A robot that handles 10 kg needs 100 forearms a year, each carrying the wrist and housing its greased drives. From the rear face, on the roll axis: a neck joins by four M8 screws on 93 × 87 mm, centred by a Ø84 spigot that enters 5 mm; a Ø60 gearbox follows it in to 165 mm. Shaft cartridges (Ø38 spigot, Ø57 flange) seat 46 mm off the mid-plane, at 77 mm on the near side and at 127 and 326 mm on the far side. The bend reducer (Ø70 spigot, Ø85 flange) seats likewise at 326 mm, near. The belt pulleys' rims start 56 mm off the mid-plane on both sides. On each side an M6 screw at 233 mm holds the belt's idler, and M3 screws hold a cover over the belt. Four M4 screws on Ø73 hold the gearbox, a Ø6 dowel in the rear face sets the neck's angle, and at zero bend a Ø3 gauge pin passes through the far cheek into the wrist. The wrist, 70 mm wide, bends ±115° about an axis at 326 mm; its Ø87 collar starts 65 mm ahead of that axis. Peaks are 100 N m in roll and 80 N m in bend.

A closed grease room, a fork and seats on three sides in one light piece suggest a cored casting. At 100 a year, a sand pattern is affordable where a die is not. The alloy is A356, and the rear face and both sides are milled.

The body is 110 mm wide, which brings its sides just inside the pulleys, and 106 mm high at the rear. Round the gearbox the room is 74 mm wide, so 9 mm of wall remains under the two rear cartridge seats, themselves sunk 9 mm. Further forward the room widens to 90 mm and the sides thin to 10 mm. An 8 mm wall closes it before the fork and keeps the grease in.

The fork is 76 mm wide, 3 mm clear of the wrist on each side, and its cheeks are 17 mm thick. Its root lies 91 mm behind the bend axis. At 115° the collar dips between the cheeks, with its rear edge 65 × cos 65° + 43.5 × sin 65° = 67 mm behind the axis. It clears the root, but would pass sharp edges on the cheeks by only about 1 mm. A sand casting can stray by as much, so the collar could strike edges that are left as cast. The cheeks' four inner edges, above and below, therefore have a milled 3 mm chamfer, which opens the gap to about 3 mm. A back-chamfering cutter reaches them over the cheeks while the sides are milled. The nose is rounded to 50 mm and stays clear of the collar ahead.

The part in FreeCAD (millimetres):

```python
"""Forearm. The roll axis is x, with the rear face at x = 274 and the bend axis at x = 600; the near side is at -y, and z is up."""

import math
import FreeCAD as App
import Part
from FreeCAD import Vector


def ring(d, count, start=0):
    return [polar(d / 2, start + 360 * k / count) for k in range(count)]


def polar(r, angle):
    return r * math.cos(math.radians(angle)), r * math.sin(math.radians(angle))


def corners(x, y):
    return [(x, y), (-x, y), (-x, -y), (x, -y)]


def face(way, x=0, y=0, z=0):
    """The placement at a point whose z axis looks the given way."""
    x_dir = Vector(0, 1, 0) if way.x else Vector(1, 0, 0)
    return App.Placement(Vector(x, y, z), App.Rotation(x_dir, way.cross(x_dir), way, "ZXY"))


NEAR = Vector(0, -1, 0)
FAR = Vector(0, 1, 0)
BACK = Vector(-1, 0, 0)
PITCH = {3: 0.5, 4: 0.7, 5: 0.8, 6: 1, 8: 1.25, 10: 1.5, 12: 1.75, 16: 2}
TAP_DRILL = {8: 6.8, 12: 10.2}
WALL = 8
FOREARM = 600
NECK_BORE = 84
NECK_FLANGE = 12
FOREARM_FROM = 274
# Bolts: plane, points, thread, length, grip and, where it is tapped right through, the wall's thickness
FOREARM_BOLTS = (face(BACK, FOREARM_FROM), corners(46.5, 43.5), 8, 25, NECK_FLANGE)
# Holes: plane, points, diameter, depth, through
FOREARM_DOWEL = (face(BACK, FOREARM_FROM), [(48.5, 0)], 6, 9, False)
FOREARM_HALF, FOREARM_HIGH, NOSE_R, FOREARM_EDGE, FORK_HALF, FORK_FROM = 55, 53, 50, 4, 38, 509
FOREARM_ROOM = [(300, 74, 84, 22), (430, 74, 84, 22), (450, 90, 84, 14), (FORK_FROM - WALL, 90, 84, 14)]  # x, width, height, corner
FORK_CHAMFER, FORK_EDGE = 3, (39.3, 50.4)  # milled on the cheeks' inner edges; the edges' y and z where the wrist's collar passes them at 115 degrees
BEND_STATION, FLANGE_STATION, CARTRIDGE_Y = 351, 401, 46
FOREARM_PORTS = (face(FAR, y=FOREARM_HALF), [(340, -18), (456, 26)], 5, 19)  # grease in and out, under the far cover
# Seats: plane, then (diameter, depth from the face, lead-in chamfer) for each step
FOREARM_SEAT = (face(BACK, FOREARM_FROM), [(NECK_BORE, 5, 0.5), (62, 30, 0)])
CARTRIDGES = [(NEAR, BEND_STATION), (FAR, FLANGE_STATION), (FAR, FOREARM)]
CARTRIDGE_BOLTS = [(face(way, x, way.y * CARTRIDGE_Y), ring(48, 4, 45), 4, 12, 5, 11) for way, x in CARTRIDGES]
CARTRIDGE_SEATS = [(face(way, x, way.y * FOREARM_HALF), [(58, FOREARM_HALF - CARTRIDGE_Y, 0.5), (38, 20, 0.5)]) for way, x in CARTRIDGES]
BEND_CASE_BOLTS = (face(NEAR, FOREARM, -CARTRIDGE_Y), ring(77, 12, 15), 3, 12, 5.5, 9)
BEND_SEAT = (face(NEAR, FOREARM, -FOREARM_HALF), [(86, FOREARM_HALF - CARTRIDGE_Y, 0.5), (70, 18, 0.5)])
BEVEL_BOX_X = FOREARM_FROM + 5
BEVEL_BOX_BOLTS = (face(BACK, BEVEL_BOX_X), ring(73, 4, 45), 4, 20, 10)
IDLER_THROW = 4
IDLER_X = 503
IDLER_Z = {BEND_STATION: 17.5, FLANGE_STATION: 19}
IDLER_BOLTS = [(face(way, IDLER_X, way.y * FOREARM_HALF, z), [(IDLER_THROW, 0)], 6, 16, 8) for way, z in zip((NEAR, FAR), IDLER_Z.values())]
COVER_T = 19
LABEL_T = 1
NEAR_SIDE, FAR_SIDE = [face(way, FOREARM, way.y * FOREARM_HALF) for way in (NEAR, FAR)]
LABEL_BOLTS = [(plane, [(x, y) for x in (-293, -121) for y in (-36, 36)], 3, 25, COVER_T + t) for plane, t in ((NEAR_SIDE, LABEL_T), (FAR_SIDE, 0))]
COVER_POINTS = [(-68, -42), (-68, 42), (38.5, 0)]
COVER_BOLTS = [(NEAR_SIDE, COVER_POINTS[:2], 3, 16, 11), (FAR_SIDE, COVER_POINTS, 3, 16, 11)]
ZERO_PIN = 3
BEND_ZERO_R = 33


def spin(points, plane):
    """A solid of revolution about the plane's z axis, from (radius, z) points."""
    outline = Part.makePolygon([Vector(r, 0, z) for r, z in points + points[:1]])
    return Part.Face(outline).revolve(Vector(0, 0, 0), Vector(0, 0, 1), 360).transformed(plane.toMatrix())


def oblong(x0, x1, y0, y1, radius):
    """A rectangular wire with rounded corners."""
    centres = [(x1 - radius, y1 - radius), (x0 + radius, y1 - radius), (x0 + radius, y0 + radius), (x1 - radius, y0 + radius)]
    arcs = [[Vector(x, y, 0) + Vector(*polar(radius, 90 * k + a), 0) for a in (0, 45, 90)] for k, (x, y) in enumerate(centres)]
    edges = []
    for arc, after in zip(arcs, arcs[1:] + arcs[:1]):
        edges += [Part.Arc(*arc).toShape(), Part.LineSegment(arc[2], after[0]).toShape()]
    return Part.Wire(edges)


def bore(plane, steps):
    """The cutter for a stepped bore in a face."""
    points, top = [(0, 0)], 0
    for d, depth, lead in steps:
        points += ([(d / 2 + lead, -top), (d / 2, -top - lead)] if lead else [(d / 2, -top)]) + [(d / 2, -depth)]
        top = depth
    return spin(points + [(0, -top)], plane)


def drill(plane, points, d, depth, through=True, thread=0):
    """The cutters for a pattern of holes, drilled into a face. A thread is drawn plain, at its major diameter."""
    if through:
        outline = [(0, 0.2), (d / 2, 0.2), (d / 2, -depth - 0.2), (0, -depth - 0.2)]
    else:
        outline = [(0, 0.2), (d / 2, 0.2)]
        if thread:
            outline.append((d / 2, -thread))
            d = TAP_DRILL.get(d, d - PITCH[d])
            outline.append((d / 2, -thread))
        outline += [(d / 2, -depth), (0, -depth - 0.18 * d)]
    return [spin(outline, plane * App.Placement(Vector(x, y, 0), App.Rotation())) for x, y in points]


def tapped(plane, points, m, length, grip, wall=0):
    """The cutters for the tapped holes of a screwed joint."""
    if wall:
        return drill(plane, points, m, wall)
    thread = math.ceil(length - grip + 2 * PITCH[m])
    return drill(plane, points, m, math.ceil(thread + 2 * PITCH[m]), False, thread)


def nosed(rear, high, centre, radius, y):
    """The side outline, whose nose is tangent to the sloping top and bottom."""
    slope = (high - radius) / (centre - rear)
    tip = centre - radius * slope + radius * math.hypot(1, slope)
    a, b = Vector(rear, y, high), Vector(centre, y, radius)
    c, d = Vector(centre, y, -radius), Vector(rear, y, -high)
    return Part.Face(Part.Wire([
        Part.LineSegment(a, b).toShape(),
        Part.Arc(b, Vector(tip, y, 0), c).toShape(),
        Part.LineSegment(c, d).toShape(),
        Part.LineSegment(d, a).toShape(),
    ]))


def forearm_skin():
    skin = nosed(FOREARM_FROM, FOREARM_HIGH, FOREARM, NOSE_R, -FOREARM_HALF).extrude(Vector(0, 2 * FOREARM_HALF, 0))
    edges = [e for e in skin.Edges if abs(abs(e.CenterOfMass.y) - FOREARM_HALF) < 0.01 and e.CenterOfMass.x > FOREARM_FROM + 1]
    skin = skin.makeFillet(FOREARM_EDGE, edges)
    gap = oblong(FORK_FROM, FOREARM + 100, -FORK_HALF, FORK_HALF, 6)
    wide = oblong(FORK_FROM - 1.5, FOREARM + 101.5, -FORK_HALF - 1.5, FORK_HALF + 1.5, 7.5)
    return skin.cut(Part.makeLoft([wide.translated(Vector(0, 0, -60)), gap, wide.translated(Vector(0, 0, 60))], True, True))


def forearm_room():
    across = App.Rotation(Vector(0, 1, 0), Vector(0, 0, 1), Vector(1, 0, 0), "ZXY")
    sections = [oblong(-w / 2, w / 2, -h / 2, h / 2, r).transformed(App.Placement(Vector(x, 0, 0), across).toMatrix()) for x, w, h, r in FOREARM_ROOM]
    low, high = FOREARM_FROM - 40, FOREARM_ROOM[0][0] + 5
    return [Part.makeLoft(sections, True, True), Part.makeCylinder(28, high - low, Vector(low, 0, 0), Vector(1, 0, 0))]


def fork_cutter(low, high):
    """A section across the fork, whose slopes chamfer the cheeks' inner edges, above and below."""
    y, z = FORK_EDGE[0] + FORK_CHAMFER, FORK_EDGE[1]
    side = [(y + 10, -z - 10), (y - 10, 10 - z), (y - 10, z - 10), (y + 10, z + 10)]
    points = side + [(-a, b) for a, b in side[::-1]]
    outline = Part.makePolygon([Vector(low, a, b) for a, b in points + points[:1]])
    return Part.Face(outline).extrude(Vector(high - low, 0, 0))


FOREARM_HOLES = []
for bolts in (FOREARM_BOLTS, BEVEL_BOX_BOLTS, BEND_CASE_BOLTS, *CARTRIDGE_BOLTS, *IDLER_BOLTS, *LABEL_BOLTS, *COVER_BOLTS):
    FOREARM_HOLES += tapped(*bolts)
for holes in (FOREARM_DOWEL, FOREARM_PORTS, (FAR_SIDE, [(BEND_ZERO_R, 0)], ZERO_PIN, FOREARM_HALF - FORK_HALF)):
    FOREARM_HOLES += drill(*holes)

part = forearm_skin()
for room in forearm_room():
    part = part.cut(room)
part = part.cut(fork_cutter(FORK_FROM + 10, FOREARM + 60))  # from clear of the root's corners, and out over the nose
for seat in (FOREARM_SEAT, BEND_SEAT, *CARTRIDGE_SEATS):
    part = part.cut(bore(*seat))
part = part.cut(FOREARM_HOLES)

result = part.removeSplitter()
Part.show(result)
```
